This is the left wall of a small tracked car's hull; it carries wheels, motor and deck. Measure y rearward from the middle wheel's axle, z from the floor, x from the car's centre plane. The outer face is at x = 70.

- M5 wheel bolts: (y, z) = (-90.5, 25), (0, 25), (83, 25), (-120, 59.5). A fifth, at y = 17.5, must adjust from z = 72 to 96.
- Motor: axis (116, 62.5), boss 7 across and 2.5 high, M3 screws 8.5 either side.
- Cross plates inside, M3: (-70, 85), (-40, 85), (-106.3, 68.8), (-97.8, 77.3), (-87, 44), (-67, 44), (150, 72.6), (152.3, 60.8).
- Deck: rests at z = 120, M3 at x = 59.5, y = -9 and 116.5; another M3 at x = 60, y = 85.5.

A wheel can load its bolt with 41 N, 29 mm outboard. Stay 12 mm off the floor. Indoor use, light weight wanted, 2,000 a year.

The wall needs many accurate holes in one plane and a ledge for the deck at right angles to it. That is one laser-cut blank with one bend, in 2 mm 5052 aluminium, which takes a 2 mm inside radius without cracking. It is anodised after bending.

The top flange runs from y = -21 to 128. It is 16 mm wide where the deck and the extra screw need it, which leaves 3.8 mm of metal inside the deck holes, and 9 mm wide between. The adjustable wheel gets an upright slot, 5.5 wide and 29.5 long, so an M5 bolt has the full 24 mm of travel. The motor's boss sits in a 7.3 mm hole that centres it, with four screw holes round it, of which the motor uses two.

The lower edge dips only round the three low axles and stays 16 mm off the floor. Three windows take out weight between the bolts.

The part in build123d (millimetres):

```python
"""Left side plate."""

import functools
import math
from build123d import *

M3_HOLE = 3.4
M5_HOLE = 5.5
SLOT = 3.4
SHEET, BEND_R = 2, 2
HULL_HALF = 70
INNER_HALF = HULL_HALF - SHEET
FLANGE_Z = 120
FLANGE_NARROW, FLANGE_WIDE = 9, 16
FLANGE_FRONT, FLANGE_REAR = -21, 128
FLANGE_TABS = ((FLANGE_FRONT, 2), (80, FLANGE_REAR))  # the rear one reaches under the computer base's screw
DECK_SCREW_X, DECK_SCREW_YS = 59.5, (-9, 116.5)
DECK_SIDE_SLOT_X = 60
SIDE_OUTLINE = ((-133, 59.5, 8), (-91.5, 14, 8), (-80, 23, 6), (-61, 30, 8), (-26, 30, 8), (-9, 23.5, 4), (0, 13.5, 7.5), (9, 23.5, 4), (26, 30, 8), (51, 30, 8),
                (76, 22.5, 4), (86, 14.5, 9), (161, 51, 4), (155, 83.5, 6), (96, 99.5, 2.5), (105, 105.5, 4), (132, 106, 4.5))
SIDE_BROW = ((-6, 109.5, 4), (-37, 92, 3), (-93, 92, 2), (-116.5, 68.5, 3))
SIDE_WINDOWS = ((((-46.5, 55), (-53, 72), (8.5, 72), (14.5, 55)), 4), (((30.5, 55), (24.5, 72), (69, 72), (75, 55)), 4), (((-19, 96), (-1, 109.5), (31, 109.5), (4, 96)), 1.5))
SIDE_SPARE_HOLES = ((23, 43.5), (125.5, 110))
TENSION_SLOT = (72, 96)  # its stroke is worth more than one link
TAB_HOLE_DROP = 7
BONNET_AT = (-59, 92)
BONNET_SLOPE = 0
BONNET_HOLES = (-11, 19)
GRILLE_AT = (-107, 78)
GRILLE_SLOPE = 45
GRILLE_HOLES = (-6, 6)
BELLY_AT = (-77, 51)
BELLY_SLOPE = 0
BELLY_HOLES = (-10, 10)
TAIL_AT = (158, 68)
TAIL_SLOPE = -79
TAIL_HOLES = (-6, 6)
CROSS_PLATES = {"Bonnet": (BONNET_AT, BONNET_SLOPE, BONNET_HOLES), "Grille": (GRILLE_AT, GRILLE_SLOPE, GRILLE_HOLES),
                "Belly plate": (BELLY_AT, BELLY_SLOPE, BELLY_HOLES), "Tail plate": (TAIL_AT, TAIL_SLOPE, TAIL_HOLES)}
AXLE_Z = 25
SPROCKET_AT, IDLER_AT, ROAD_WHEEL_YS, ROLLER_Y = (116, 62.5), (-120, 59.5), (-90.5, 0, 83), 17.5
MOTOR_BOSS = (7, 2.5)
MOTOR_SCREW_R = 8.5
BASE_SCREWS = ((DECK_SIDE_SLOT_X, 85.5), (8, 85.5))


def rounded_outline(corners):
    """A face through corners (u, v) or (u, v, radius)."""
    with BuildSketch(mode=Mode.PRIVATE) as outline:
        points = [c[:2] for c in corners]
        area = sum(a[0] * b[1] - a[1] * b[0] for a, b in zip(points, points[1:] + points[:1]))
        Polygon(*(points if area > 0 else points[::-1]), align=None)
        for u, v, *radius in corners:
            if radius and radius[0]:
                fillet(outline.vertices().sort_by_distance((u, v, 0))[0], radius[0])
    return outline.sketch


def slot_between(a, b, width=SLOT):
    """A round-ended slot, a to b overall."""
    with BuildSketch(mode=Mode.PRIVATE) as slot:
        with Locations(((a[0] + b[0]) / 2, (a[1] + b[1]) / 2)):
            SlotOverall(math.dist(a, b), width, rotation=math.degrees(math.atan2(b[1] - a[1], b[0] - a[0])))
    return slot.sketch


def cross_place(at, slope):
    return Location((0, *at), (slope, 0, 0))


def cross_screws(name):
    """Where a cross plate's screws pass the side plates: (y, z)."""
    at, slope, holes = CROSS_PLATES[name]
    return [tuple((cross_place(at, slope) * Location((0, v, -TAB_HOLE_DROP))).position)[1:] for v in holes]


def side_plate_web():
    """The upright part of a side plate in (y, z), up to where the flange's bend begins."""
    top = FLANGE_Z - SHEET - BEND_R
    with BuildSketch(mode=Mode.PRIVATE) as web:
        add(rounded_outline([*SIDE_OUTLINE, (FLANGE_REAR, top - 1), (FLANGE_REAR, top), (FLANGE_FRONT, top), (FLANGE_FRONT, top - 1.5), *SIDE_BROW]))
        for corners, radius in SIDE_WINDOWS:
            add(rounded_outline([(*c, radius) for c in corners]), mode=Mode.SUBTRACT)
        add(slot_between((ROLLER_Y, TENSION_SLOT[0] - M5_HOLE / 2), (ROLLER_Y, TENSION_SLOT[1] + M5_HOLE / 2), M5_HOLE), mode=Mode.SUBTRACT)
        with Locations(IDLER_AT, *((y, AXLE_Z) for y in ROAD_WHEEL_YS)):
            Circle(M5_HOLE / 2, mode=Mode.SUBTRACT)
        with Locations(*SIDE_SPARE_HOLES, *(p for name in CROSS_PLATES for p in cross_screws(name))):
            Circle(M3_HOLE / 2, mode=Mode.SUBTRACT)
        with Locations(SPROCKET_AT):
            Circle(MOTOR_BOSS[0] / 2 + 0.15, mode=Mode.SUBTRACT)
            with PolarLocations(MOTOR_SCREW_R, 4):
                Circle(M3_HOLE / 2, mode=Mode.SUBTRACT)
    return web.sketch


def side_plate_flange():
    """The flat of the top flange in (x, y), from where the bend ends."""
    root, narrow, wide = HULL_HALF - SHEET - BEND_R, HULL_HALF - FLANGE_NARROW, HULL_HALF - FLANGE_WIDE
    (a, b), (c, d) = FLANGE_TABS
    with BuildSketch(mode=Mode.PRIVATE) as flange:
        add(rounded_outline([(root, a), (root, d), (wide, d, 2), (wide, c, 2), (narrow, c, 1), (narrow, b, 1), (wide, b, 2), (wide, a, 2)]))
        with Locations(*((DECK_SCREW_X, y) for y in DECK_SCREW_YS), BASE_SCREWS[0]):
            Circle(M3_HOLE / 2, mode=Mode.SUBTRACT)
    return flange.sketch


def bend_section(x, z):
    """The quarter ring in (x, z) of a bend whose outer corner is at x, z."""
    with BuildSketch(mode=Mode.PRIVATE) as ring:
        with Locations((x - SHEET - BEND_R, z - SHEET - BEND_R)):
            Circle(SHEET + BEND_R)
            Circle(BEND_R, mode=Mode.SUBTRACT)
            Rectangle(10, 10, align=Align.MIN, mode=Mode.INTERSECT)
    return ring.sketch


@functools.cache
def make_left_side_plate():
    with BuildPart() as plate:
        with BuildSketch(Plane.YZ.offset(INNER_HALF)):
            add(side_plate_web())
        extrude(amount=SHEET)
        with BuildSketch(Plane.XZ.offset(-FLANGE_REAR)):
            add(bend_section(HULL_HALF, FLANGE_Z))
        extrude(amount=FLANGE_REAR - FLANGE_FRONT)
        with BuildSketch(Plane.XY.offset(FLANGE_Z - SHEET)):
            add(side_plate_flange())
        extrude(amount=SHEET)
    return plate.part


result = make_left_side_plate()
```
